This part closes the rear of a brushed motor's can, holds the rear shaft bush and carries the brush holder. Stations run forward from the can's rear rim.

- Can: mouth of 34.7 mm bore, with a ledge at 1.91 mm. Tabs of the rim fold in at 1.0 mm to hold the part. The rim has three 3 mm notches, 5.1 mm apart; the middle one, at 0°, sets the part's angle.
- Bush: pressed in, 11.34 mm diameter, 3 mm long, inner face at 1.41 mm. A 5.5 mm nose projects from its rear.
- Brush holder: lies on the inner face. Its 2 mm pegs stand at 15.1 mm radius, 30° either side of 0° and 180°. Two collars, 3 mm radially by 6.6 mm across, stand at 14.3 mm radius at 0° and 180°. At 90° and 270° the holder is cut away, 6.5 mm wide, from 14.2 mm radius outward.
- Let cooling air in.
- At assembly, two 1.2 mm pins on opposite sides swing from 24° to 64° at 8.7 mm radius to lift the brushes.
- 100,000 a year.

The ledge and the folded tabs leave 0.91 mm for the edge, so the part is pressed from DC01 sheet of that thickness. This steel draws well enough to form the bush seat in the same piece.

The bush reaches back to 1.41 - 3 = -1.59 mm, behind the flat of the plate. A cup of 13 mm outside diameter is therefore drawn rearward to hold it. Its bore is sized to 11.3 mm, 0.04 mm under the bush. A cone with a 5.6 mm hole lets the bush's nose through.

The rim is 34.64 mm across, and a 2.8 mm lug enters the can's middle notch to set the brushes' angle. Peg holes of 2.2 mm and collar openings of 3.2 x 6.8 mm leave 0.1 mm a side.

Four curved slots, 1.5 mm wide and 40° long, admit air through about 44 mm². Two opposite ones run from 24° to 64° for the lifting pins.

Dimples 0.1 mm deep flatten the two flat rings. Two 2.5 mm holes, and two dents and two notches at the rim, complete the plate. The dents stand 0.5 mm forward of the inner face, in the gaps of the brush holder.

The model, in build123d:

```python
"""End plate."""

import math
from build123d import *

UP = (Align.CENTER, Align.CENTER, Align.MIN)
SHEET = 0.91  # can and end plate
HOLDER_PLAY = 0.2  # round the moulded pegs and collars in the plate
CAN_D = 35.8
BOSS_D = 13
MOUTH_D = 34.7  # the rim is thinned to a step for the end plate
NOTCH_W = 3
PLATE_Z, CROWN_Z, CUP_Z, NOSE_Z = 1, 0.3, -2.5, -3.6
CUP_ROOT, CUP_CORNER = 0.3, 1.1
PLATE_D = MOUTH_D - 0.06
CROWN_FOOT, CROWN_TOP, NOSE_FOOT, NOSE_TOP, NOSE_HOLE = 23.6, 22, 8.6, 6.8, 5.6
SLOT_R, SLOT_W, SLOT_FROM, SLOT_ARC = 8.7, 1.5, 24, 40  # air inlets; two of them also take the pins that lift the brush arms
EYE_D, EYE_R = 2.5, 9
DENT_W, DENT_R, DENT_DEEP, RELIEF_W, RELIEF_R = 3.2, 14.4, 0.5, 5.5, 16.3
DIMPLE_D, DIMPLE_DEEP, DIMPLE_PITCH = 0.4, 0.1, 1.5
KEY_W = NOTCH_W - 0.2  # lug in the can's middle notch: it times the brushes
SEAT_D = 11.3
PEG_R = 15.1
PEG_ANGLE = 30
PEG_D = 2
COLLAR_W = 3
COLLAR_L = 6.6
TERMINAL_R = 14.3


def polar(r, degrees):
    return r * math.cos(math.radians(degrees)), r * math.sin(math.radians(degrees))


PEG_PLACES = [polar(PEG_R, half + side * PEG_ANGLE) for half in (0, 180) for side in (1, -1)]


def turned(points):
    """A solid of revolution about z from (radius, z) corners; a third number rounds the corner."""
    with BuildPart() as body:
        with BuildSketch(Plane.XZ) as section:
            Polygon(*[p[:2] for p in points], align=None)
            for r, z, radius in (p for p in points if len(p) == 3):
                fillet(section.vertices().sort_by_distance((r, z, 0))[0], radius)
        revolve(axis=Axis.Z)
    return body.part


def plate_form(t):
    """All that lies ahead of the plate's outer face (t = 0) or of its inner face (t = SHEET)."""
    crown = t * math.tan(math.atan2(PLATE_Z - CROWN_Z, (CROWN_FOOT - CROWN_TOP) / 2) / 2)
    nose = t * math.tan(math.atan2(CUP_Z - NOSE_Z, (NOSE_FOOT - NOSE_TOP) / 2) / 2)
    boss = BOSS_D / 2 - t
    with BuildPart() as form:
        add(turned([(0, 5), (CAN_D, 5), (CAN_D, PLATE_Z + t), (CROWN_FOOT / 2 - crown, PLATE_Z + t), (CROWN_TOP / 2 - crown, CROWN_Z + t, 1.4 - t),
                    (boss, CROWN_Z + t, CUP_ROOT + t), (boss, CUP_Z + t, CUP_CORNER - t), (NOSE_FOOT / 2 - nose, CUP_Z + t), (NOSE_TOP / 2 - nose, NOSE_Z + t), (0, NOSE_Z + t)]))
        with Locations((0, 0, PLATE_Z + t)):  # two half-sheared dents at the rim
            with PolarLocations((DENT_R + CAN_D / 2) / 2, 2, 90):
                Box(CAN_D / 2 - DENT_R, DENT_W, DENT_DEEP, align=UP, mode=Mode.SUBTRACT)
    return form.part


def plate_openings():
    with BuildSketch() as openings:
        Circle(NOSE_HOLE / 2)
        with PolarLocations(EYE_R, 2, 90):
            Circle(EYE_D / 2)
        for start in (SLOT_FROM, 180 - SLOT_FROM - SLOT_ARC, 180 + SLOT_FROM, -SLOT_FROM - SLOT_ARC):
            SlotArc(Edge.make_circle(SLOT_R, start_angle=start, end_angle=start + SLOT_ARC), SLOT_W)
        with Locations(PEG_PLACES):
            Circle((PEG_D + HOLDER_PLAY) / 2)
        with PolarLocations(TERMINAL_R, 2):
            RectangleRounded(COLLAR_W + HOLDER_PLAY, COLLAR_L + HOLDER_PLAY, 0.6)
    return openings.sketch


def plate_outline():
    with BuildSketch() as outline:
        Circle(PLATE_D / 2)
        Rectangle(CAN_D / 2 - 0.2, KEY_W, align=(Align.MIN, Align.CENTER))
        with PolarLocations(RELIEF_R + 1, 2, 90):
            RectangleRounded(2, RELIEF_W, 0.4, mode=Mode.SUBTRACT)
    return outline.sketch


def dimple_places():
    """The stipple that planishes the plate's two flat rings."""
    openings, places = plate_openings(), []
    for spot in GridLocations(DIMPLE_PITCH, DIMPLE_PITCH, 24, 24):
        x, y, _ = spot.position
        r = math.hypot(x, y)
        flat = CROWN_FOOT / 2 + 0.4 < r < RELIEF_R + 0.4 or BOSS_D / 2 + 1 < r < CROWN_TOP / 2 - 0.7
        if flat and not (abs(x) < RELIEF_W / 2 and abs(y) > DENT_R - 0.4) and openings.distance_to((x, y, 0)) > DIMPLE_D:
            places.append((x, y, PLATE_Z if r > CROWN_TOP / 2 else CROWN_Z))
    return places


with BuildPart() as plate:
    add(plate_form(0))
    add(plate_form(SHEET), mode=Mode.SUBTRACT)
    extrude(plate_outline(), amount=10, both=True, mode=Mode.INTERSECT)
    extrude(plate_openings(), amount=10, both=True, mode=Mode.SUBTRACT)
    with Locations((0, 0, CUP_Z + CUP_CORNER)):
        Cylinder(SEAT_D / 2, 5, align=UP, mode=Mode.SUBTRACT)
    with Locations(dimple_places()):
        Cone(DIMPLE_D / 2, DIMPLE_D / 4, DIMPLE_DEEP, align=UP, mode=Mode.SUBTRACT)

result = plate.part
```
